On each side of a cooler's base, two springs push the cooler down onto its processor. This part passes their force to the base. Datum: the base's underside at z = 0, its middle at x = y = 0; the part sits on the +x side and a second one is turned by 180°.

- Fixing: M3 screws from below at x = 33.5, y = 0 and ±38.5, heads 2.4 mm high. Nothing may go below z = -5.5, the lid's plane.
- The base ends at y = ±43. A copper plate below it fills x up to 28 and y up to ±35. The pipes near this part rise above the base's underside, up to y = ±42.5.
- Springs, 8.5 mm across, stand at x = 27, y = ±54 on a seat at z = 8, with 86 N each. A 5 mm screw shoulder slides through.
- Each screw carries a clip whose top is at z = 1.1 when tight. It must rise 4 mm to leave its thread, and then stay captive.

Quantity 40,000 a year.

The springs sit higher than the base's underside and further in than its screws. So the part is a flat rail under the base, cranked up beyond the base's end to a lug at each end. It is stamped in a progressive die from 2.5 mm DC01 steel and nickel plated.

The thickness is bounded from both sides. With 2.4 mm screw heads, 2.5 mm of sheet stays 0.6 mm above the lid's plane. As for strength, 86 N x 15.5 mm = 1,330 N·mm at the end screw. Taken whole by the 11 mm wide rail just inside it, that is about 115 MPa in bending, where soft DC01 yields at about 140.

The rail starts at x = 28.5, beside the copper plate. Past the plate's end, from y = 36, it widens inward to x = 21 to reach the springs. The risers stand 1.5 mm off the base.

Each lug's underside is at z = 5.5, so the clip meets it after 4.4 mm, when the screw has just left its thread. The lug's hole is 5.5 mm, for free sliding.

The model, in FreeCAD:

```python
"""Bracket. A rail under the base, cranked up beyond the base's ends to a lug at each end."""

import FreeCAD as App
import Part
from FreeCAD import Vector
import math

plate_w = 56
plate_l = 70
frame_l = 86
bracket_x = 33.5
bracket_y = 38.5
bracket_holes = [(bracket_x, y) for y in (-bracket_y, 0, bracket_y)]
post_x = 27
post_y = 54
posts = [(post_x, sy * post_y) for sy in (-1, 1)]
bracket_t, bracket_r, bracket_rise, bracket_hole_d, lug_r, lug_hole_d = 2.5, 1.5, 8, 3.4, 6, 5.5
rail_in, rail_out, rail_end = plate_w / 2 + 0.5, 39.5, plate_l / 2 + 1
bracket_half = [(rail_in, rail_end, 1.5), (post_x - lug_r, rail_end, 2), (post_x - lug_r, post_y + lug_r, lug_r), (rail_out, post_y + lug_r, lug_r)]


def whole(half):
    """A half outline and its mirror image."""
    return half + [(-x, y, r) for x, y, r in reversed(half)]


def rounded(corners):
    """A polygon of (x, y, corner radius), all its corners square."""
    points = [Vector(x, y, 0) for x, y, _ in corners]
    arcs = []
    for i, (_, _, r) in enumerate(corners):
        p = points[i]
        u = (points[i - 1] - p).normalize()
        v = (points[(i + 1) % len(points)] - p).normalize()
        arcs.append((p + u * r, p + (u + v) * (r * (1 - math.sqrt(0.5))), p + v * r))
    edges = []
    for i, (start, middle, end) in enumerate(arcs):
        edges.append(Part.LineSegment(arcs[i - 1][2], start).toShape())
        if corners[i][2] > 0:
            edges.append(Part.Arc(start, middle, end).toShape())
    return Part.Face(Part.Wire(edges))


outer_r, riser_y, end = bracket_r + bracket_t, frame_l / 2 + bracket_r, post_y + lug_r
upper = [(riser_y, 0, bracket_r), (riser_y, bracket_rise, outer_r), (end, bracket_rise, 0)]
lower = [(riser_y + bracket_t, -bracket_t, outer_r), (riser_y + bracket_t, bracket_rise - bracket_t, bracket_r), (end, bracket_rise - bracket_t, 0)]

outline = rounded(bracket_half + [(x, -y, r) for x, y, r in reversed(bracket_half)])
outline = outline.extrude(Vector(0, 0, 3 * bracket_rise)).translated(Vector(0, 0, -bracket_rise))

# drawn in XY, then turned so that x runs along Y and y along Z
profile = rounded(whole(upper + lower[::-1])).extrude(Vector(0, 0, rail_out + 1))
profile.Placement = App.Placement(Vector(0, 0, 0), App.Rotation(Vector(1, 1, 1), 120))

holes = [
    Part.makeCylinder(d / 2, 4 * bracket_rise, Vector(x, y, -1.5 * bracket_rise))
    for centres, d in ((bracket_holes, bracket_hole_d), (posts, lug_hole_d))
    for x, y in centres
]

result = profile.common(outline).cut(holes).removeSplitter()
Part.show(result)
```
